The left cover of a small rover's gearbox also holds a motor and hangs the gearbox under the deck. Datum in mm: x rearward from the first gear shaft, y up, z outward from the gearbox's middle.

- Centre part: meets at z = 7.6 round the motor and z = 11 at (37, ±9). It has 1.8 pilot holes, for 2.2 x 16 tapping screws, at (-10.2, 9), (-10.8, -8.2) and (37, -9), and a 2.15 hole at (37, 9).
- 3 mm shafts at x = 0 and 13.5 end at z = 19.3. The gears on them end at z = 15.85 and 14.2 and need an end stop.
- Output shaft at x = 27 in a 3.8 brass eyelet, rim at z = 19.1, loaded with up to 20 N. Its gear is 21.7 in diameter.
- Motor: axis z = 7.6, free end raised 2.2°, 20.1 in diameter, 15.1 over the flats, from 13.5 to 38.5 ahead, with a 6.1 boss round its shaft. It slides in from ahead, without tools.
- Deck: underside y = 11.5, rear edge x = 32, M3 screw at (6.8, z = 24.13). The track pulls forward with up to 9 N.
- A frame plate fills z = 26 to 29 up to x = 2.
- Tools open along z. 2,000 a year.

One ABS moulding covers the gears' outer side, clips the motor and carries the mounting, with a 1.4 mm wall. The gears stay open below and behind. It steps in from z = 20.5 to 16.7 beside the motor.

Blind bosses trap both shafts, and their faces stop the gears. The eyelet presses into a boss that stands 1 mm outward. The rear posts pass the output gear with 0.3 mm to spare; the upper one ends in a locating pin.

An arm 7 mm wide hooks 1.2 mm inward behind the motor. It bends about 1.05 mm over 15.6 mm of length, a strain of 3 × 1.4 × 1.05 / (2 × 15.6²) = 0.9%, safe for ABS.

An ear 2.5 mm thick lies against the deck, with a 3.4 mm slot for the screw. The slot opens through a notch in the wall, so the tool still pulls straight. The screw only holds the gearbox up: a stop 2 mm high bears on the deck's rear edge and takes the track's pull.

CAD program (FreeCAD, mm):

```python
"""Left case. The combs and the plug's cradle are for the right case only."""

import math
import FreeCAD as App
import Part
from FreeCAD import Vector

SIDES = (1, -1)  # left, right
DRAFT, ROUND_DRAFT, SHUT_OFF = 0.6, 1, 4  # degrees: on the flat and the round faces of mouldings, and where steel meets steel
LEAD_IN = 0.3
END_PLAY, SEAT_PLAY, PUSH_FIT = 0.15, 0.1, 0.04
IDLER_Y, IDLER_Z = -14.5, -11.7
SPROCKET_Y = 71
SHEET = 3
DECK_REAR = 76
UNO_HOLES = ((-24.13, 52.07), (24.13, 50.8), (-19.05, 0), (8.89, 0))  # Arduino Uno mounting holes
SPROCKET_R, IDLER_R = 16, 11  # to the track's inner face
MODULE = 0.5
PINION_TEETH = 12
WHEEL_TEETH = 42
MOTOR_TIP_R = 2.65
TIP_CLEARANCE = 0.1
CROWN_DISC = 1.8
CROWN_L, CROWN_THRUST = 6.5, 0.03  # the mesh presses a crown gear onto its boss, which sets its depth
COMPOUND_X = 6.6
COMPOUND_L = 7.6
SLEEVE_L = 6.3
EYELET_D = 3.8
GEAR_SHAFT_L = 38.6
MOTOR_L = 25
MOTOR_BOSS_D = 6.1
MOTOR_X = 7.6
MOTOR_RISE = 2.2  # degrees about the crown shaft: the motors' free ends lie just under the deck, 4 mm above the floor
CASE_HALF, CASE_WALL = 11.5, 1.4
CEILING = 9.7
GEAR_ROOM_Z, MOTOR_ROOM_Z = 20.5, 16.7  # outer faces
STEP_FROM, STEP_TO = -7.6, -4.6
POCKET_FRONT, MOTOR_FACE, ROOF_REAR, CASE_REAR = -23, -13.5, -5.5, 30.8
RAMP_FROM = -3  # ahead of here the underside runs level with the floor
SHOULDER_REAR, SHOULDER_ANGLE = -14.4, 25
POCKET_OPEN = 3.8  # each side of a motor's crest
CASE_SCREW_X = -10.5
CASE_SCREW_Y = 8.6
CASE_SCREW_HOLE = 2.7
POST_X, POST_D, POST_SEAM = 37, 4.6, 11
HORN_R, HORN_ROOT, HORN_ANGLE = 2.5, 4.5, 20
POST_PIN_D, POST_PIN_L = 2, 2.5
SHAFT_BOSS_D, SHAFT_SEAT = 5.3, 3.05
EYELET_BOSS_D = 6.8
SIDE_BOSS_H = 1
SIDE_FLANGE = 15
CLIP_W, CLIP_HOOK, CLIP_NOSE = 7, 1.2, 2.2
EAR_T, EAR_BASE, EAR_R, EAR_SLOT = 2.5, 15, 4, 3.4
EAR_NOTCH, EAR_CHEEK = 3.2, 30
STOP_H, STOP_TOP, STOP_FOOT = 2, 1.5, 4
SPUR_CENTRES = MODULE * (PINION_TEETH + WHEEL_TEETH) / 2
SHAFTS = (0, SPUR_CENTRES, 2 * SPUR_CENTRES)  # crown, compound and output gear
CROWN_Y = SPROCKET_Y - SHAFTS[2]
SPROCKET_Z = -SHEET - CASE_HALF
CROWN_X = MOTOR_X - MOTOR_TIP_R - TIP_CLEARANCE - CROWN_DISC
SIDE_INNER = GEAR_ROOM_Z - CASE_WALL
EYELET_SEAT = EYELET_D - PUSH_FIT
EARS = {1 if x > 0 else -1: (y - CROWN_Y, abs(x)) for x, y in UNO_HOLES[:2]}  # by side, each under its own rear standoff: x, z
RAISED = App.Placement(Vector(0, 0, 0), App.Rotation(Vector(0, 0, 1), -MOTOR_RISE))  # the motors' frame in the case's
POST_Y = CASE_HALF - HORN_R
CASE_SCREWS = (  # x, y, the z of the head and of the seam
    *((at.x, at.y, MOTOR_ROOM_Z, MOTOR_X) for at in [RAISED.multVec(Vector(CASE_SCREW_X, up * CASE_SCREW_Y, 0)) for up in SIDES]),
    (POST_X, -POST_Y, GEAR_ROOM_Z, POST_SEAM))
WHEELBASE = math.hypot(SPROCKET_Y - IDLER_Y, SPROCKET_Z - IDLER_Z)
TAPER = math.asin((SPROCKET_R - IDLER_R) / WHEELBASE)
SLOPE = math.degrees(TAPER + math.atan2(IDLER_Z - SPROCKET_Z, SPROCKET_Y - IDLER_Y))  # of the deck, down toward the front


def tan(angle):
    """The tangent of an angle in degrees."""
    return math.tan(math.radians(angle))


def polygon(points):
    """A closed wire through the points."""
    return Part.makePolygon(points + points[:1])


def peg(x, y, d, z_from, z_to):
    """A drafted round boss or cored hole; it narrows toward z_to."""
    length = abs(z_to - z_from)
    return Part.makeCone(d / 2, d / 2 - length * tan(ROUND_DRAFT), length,
                         Vector(x, y, z_from), Vector(0, 0, 1 if z_to > z_from else -1))


def wall_outline(front):
    """A wall seen from the side: its front is square to the motors, and two horns at the rear carry the posts past the output gear."""
    ahead = front - CASE_WALL
    throat_x = POST_X + HORN_R * math.sin(math.radians(HORN_ANGLE))
    throat_y = POST_Y - HORN_R * math.cos(math.radians(HORN_ANGLE))
    ramp = (RAMP_FROM - ahead) * tan(SLOPE)
    top, bottom = Vector(POST_X, CASE_HALF, 0), Vector(POST_X, -CASE_HALF, 0)
    upper, lower = Vector(throat_x, throat_y, 0), Vector(throat_x, -throat_y, 0)
    edges = Part.makePolygon([top, Vector(ahead, CASE_HALF, 0), Vector(ahead, ramp - CASE_HALF, 0),
                              Vector(RAMP_FROM, -CASE_HALF, 0), bottom]).Edges
    edges.append(Part.Arc(bottom, Vector(POST_X + HORN_R, -POST_Y, 0), lower).toShape())
    edges += Part.makePolygon([lower, Vector(CASE_REAR, -HORN_ROOT, 0), Vector(CASE_REAR, HORN_ROOT, 0), upper]).Edges
    edges.append(Part.Arc(upper, Vector(POST_X + HORN_R, POST_Y, 0), top).toShape())
    return Part.Face(Part.Wire(edges)).cut(ahead_of(front)).Faces[0]


def ahead_of(x):
    """All of an outline's plane that lies ahead of a place on the motors' axis."""
    size = 4 * CASE_HALF
    corners = [(x - size, -size / 2), (x, -size / 2), (x, size / 2), (x - size, size / 2)]
    return Part.Face(polygon([RAISED.multVec(Vector(px, py, 0)) for px, py in corners]))


def floor_flange():
    """The frame of the windows in the floor."""
    length = POST_X - ROOF_REAR + 1
    frame = Part.makePlane(length, CASE_HALF, Vector(POST_X - length, CASE_WALL - 2 * CASE_HALF, 0))
    return frame.common(wall_outline(MOTOR_FACE)).Faces[0]


def motor_room_outline():
    """The motors' bulkhead, with the two screw bosses, and roof and floor over the pinions."""
    bulkhead, outside = MOTOR_FACE + CASE_WALL, 2 * CASE_HALF
    boss_rear, boss_in = CASE_SCREW_X + POST_D / 2, CASE_SCREW_Y - POST_D / 2
    half = [(POCKET_FRONT, outside), (ROOF_REAR, outside), (ROOF_REAR, CEILING)]
    half += [(boss_rear, CEILING), (boss_rear, boss_in + 1), (boss_rear - 1, boss_in), (bulkhead, boss_in)]
    points = [(x, -y) for x, y in half] + half[::-1]
    room = Part.Face(polygon([RAISED.multVec(Vector(x, y, 0)) for x, y in points]))
    return room.common(wall_outline(MOTOR_FACE)).Faces[0]


def shoulder(off_axis, inset):
    """How high a slanted wall of a motor's pocket lies, this far beside the motor's axis and inset from its outer skin."""
    angle = math.radians(SHOULDER_ANGLE)
    return (CASE_HALF - inset - off_axis * math.sin(angle)) / math.cos(angle)


def motor_boss_seat():
    """The half hole in the bulkhead that centres a motor's boss."""
    seat = Part.makeCylinder((MOTOR_BOSS_D + SEAT_PLAY) / 2, 4 * CASE_WALL,
                             Vector(MOTOR_FACE - 2 * CASE_WALL, 0, MOTOR_X), Vector(1, 0, 0))
    return seat.transformed(RAISED.toMatrix())


def cored_seat(x, mouth, floor):
    """A drafted seat for a gear shaft, which it holds at its narrow end."""
    return peg(x, 0, SHAFT_SEAT + 2 * abs(mouth - floor) * tan(ROUND_DRAFT), mouth, floor)


def side_envelope(inset=0.0, reach=60):
    """All that lies inside a side case's outer skin, or inset from it: the stepped wall and the motor's shoulders."""
    low, high = MOTOR_ROOM_Z - inset, GEAR_ROOM_Z - inset
    shift = inset / 2
    points = [(-reach, -reach), (reach, -reach), (reach, high), (STEP_TO + shift, high), (STEP_FROM + shift, low), (-reach, low)]
    envelope = Part.Face(polygon([Vector(x, -reach, z) for x, z in points])).extrude(Vector(0, 2 * reach, 0))
    for side in SIDES:
        sections = []
        for z in (MOTOR_X + 1, GEAR_ROOM_Z):
            rear = SHOULDER_REAR + inset + (z - MOTOR_ROOM_Z) * tan(SHUT_OFF)
            near = side * shoulder(z - MOTOR_X, inset)
            far = near + side * reach
            corners = [(rear - reach, near), (rear, near), (rear, far), (rear - reach, far)]
            sections.append(polygon([RAISED.multVec(Vector(x, y, z)) for x, y in corners]))
        envelope = envelope.cut(Part.makeLoft(sections, True, True))
    return envelope


def inward(outline, depth):
    """Extrudes an outline from a side case's outer face toward the middle, with draft."""
    narrowed = outline.makeOffset2D(-depth * tan(DRAFT), 2)
    outer = outline.OuterWire.translated(Vector(0, 0, GEAR_ROOM_Z))
    inner = narrowed.Wires[0].translated(Vector(0, 0, GEAR_ROOM_Z - depth))
    return Part.makeLoft([outer, inner], True, True)


def ear_slot(side):
    """The ear's slot opens through a notch in the wall, so that it needs no side core."""
    start = SIDE_INNER - 1
    ear_x, ear_z = EARS[side]
    y = CASE_HALF + EAR_NOTCH
    flare = (ear_z - start) * tan(SHUT_OFF)
    ends = [Vector(ear_x + hand * EAR_SLOT / 2, y, ear_z) for hand in SIDES]
    edges = Part.makePolygon([ends[0], Vector(ends[0].x + flare, y, start), Vector(ends[1].x - flare, y, start), ends[1]]).Edges
    edges.append(Part.Arc(ends[1], Vector(ear_x, y, ear_z + EAR_SLOT / 2), ends[0]).toShape())
    slot = Part.Face(Part.Wire(edges)).extrude(Vector(0, -3 * EAR_NOTCH, 0))
    tip, low, high = ear_z + EAR_R, CASE_HALF - EAR_T, CASE_HALF
    notch = polygon([Vector(0, high - EAR_NOTCH, start), Vector(0, low + EAR_NOTCH, start), Vector(0, high, tip), Vector(0, low, tip)])
    return slot.common(Part.Face(notch).extrude(Vector(POST_X, 0, 0)))


side = 1

depth = GEAR_ROOM_Z - MOTOR_X
clip_inner = MOTOR_ROOM_Z - CASE_WALL
clip_catch = MOTOR_FACE - MOTOR_L - SEAT_PLAY
ear_x, ear_z = EARS[side]

# The stepped wall, and all that stands inward from it. The motor's pocket is open above and below.
case = inward(wall_outline(POCKET_FRONT), GEAR_ROOM_Z - MOTOR_X - POCKET_OPEN)
case = case.cut(side_envelope(CASE_WALL))
case = case.fuse(inward(motor_room_outline(), depth))
case = case.fuse(inward(floor_flange(), GEAR_ROOM_Z - SIDE_FLANGE))
for y in (POST_Y, -POST_Y):
    case = case.fuse(peg(POST_X, y, POST_D, GEAR_ROOM_Z, POST_SEAM))
case = case.removeSplitter().common(side_envelope())
case = case.cut(motor_boss_seat())

# Blind seats trap the gear shafts; the eyelet's boss stands outward.
for x, end in zip(SHAFTS, (CROWN_X + CROWN_L + SLEEVE_L + 2 * END_PLAY - CROWN_THRUST, COMPOUND_X + COMPOUND_L + END_PLAY)):
    case = case.fuse(peg(x, 0, SHAFT_BOSS_D, SIDE_INNER, end))
    case = case.cut(cored_seat(x, end, GEAR_SHAFT_L / 2 + END_PLAY))
case = case.fuse(peg(SHAFTS[2], 0, EYELET_BOSS_D, GEAR_ROOM_Z, GEAR_ROOM_Z + SIDE_BOSS_H))
case = case.cut(Part.makeCylinder(EYELET_SEAT / 2, GEAR_ROOM_Z + SIDE_BOSS_H, Vector(SHAFTS[2], 0, 0)))
for x, y, head, seam in CASE_SCREWS:
    case = case.cut(peg(x, y, CASE_SCREW_HOLE, head, seam))

# The upper post is cored from outside and ends in a locating pin.
case = case.cut(peg(POST_X, POST_Y, POST_PIN_D, GEAR_ROOM_Z, POST_SEAM + CASE_WALL))
pin_end = POST_SEAM - POST_PIN_L
pin = Part.makeCylinder(POST_PIN_D / 2, POST_PIN_L, Vector(POST_X, POST_Y, pin_end))
pin = pin.makeChamfer(LEAD_IN, [e for e in pin.Edges if e.BoundBox.ZMax < pin_end + 0.01])
case = case.fuse(pin)

# The clip arm hooks over the motor's end cap.
points = [(POCKET_FRONT + 1, MOTOR_ROOM_Z), (clip_catch - CLIP_NOSE - 1, MOTOR_ROOM_Z), (clip_catch - CLIP_NOSE - 1, clip_inner + 0.4),
          (clip_catch - 0.6, clip_inner - CLIP_HOOK), (clip_catch, clip_inner - CLIP_HOOK), (clip_catch, clip_inner),
          (POCKET_FRONT + 1, clip_inner)]
clip = Part.Face(polygon([Vector(x, -CLIP_W / 2, z) for x, z in points])).extrude(Vector(0, CLIP_W, 0))
case = case.fuse(clip.transformed(RAISED.toMatrix()))

# The ear lies against the deck, with its slot under one rear hole of the Uno pattern.
feet = [Vector(ear_x + hand * EAR_BASE / 2, CASE_HALF, GEAR_ROOM_Z) for hand in (-1, 1)]
cheeks = [Vector(ear_x + hand * EAR_R * math.cos(math.radians(EAR_CHEEK)), CASE_HALF,
                 ear_z + EAR_R * math.sin(math.radians(EAR_CHEEK))) for hand in (-1, 1)]
edges = Part.makePolygon([cheeks[0], *feet, cheeks[1]]).Edges
edges.append(Part.Arc(cheeks[1], Vector(ear_x, CASE_HALF, ear_z + EAR_R), cheeks[0]).toShape())
ear = Part.Face(Part.Wire(edges)).extrude(Vector(0, -EAR_T, 0))
# draft under the ear
under, tip = CASE_HALF - EAR_T, ear_z + EAR_R + 1
reach = ear_x + EAR_BASE
wedge = polygon([Vector(-reach, under, GEAR_ROOM_Z), Vector(-reach, under + (tip - GEAR_ROOM_Z) * tan(DRAFT), tip), Vector(-reach, under, tip)])
ear = ear.cut(Part.Face(wedge).extrude(Vector(2 * reach, 0, 0)))
case = case.fuse(ear).cut(ear_slot(side))

# The stop bears on the deck's rear edge: the two stops square the gearbox and take the tracks' pull.
points = [(0, -1), (STOP_FOOT, -1), (STOP_FOOT, 0), (STOP_TOP, STOP_H), (0, STOP_H)]
stop = Part.Face(polygon([Vector(DECK_REAR - CROWN_Y + x, CASE_HALF + y, 0) for x, y in points]))
case = case.fuse(inward(stop, CASE_WALL)).removeSplitter()

result = case
Part.show(result)
```
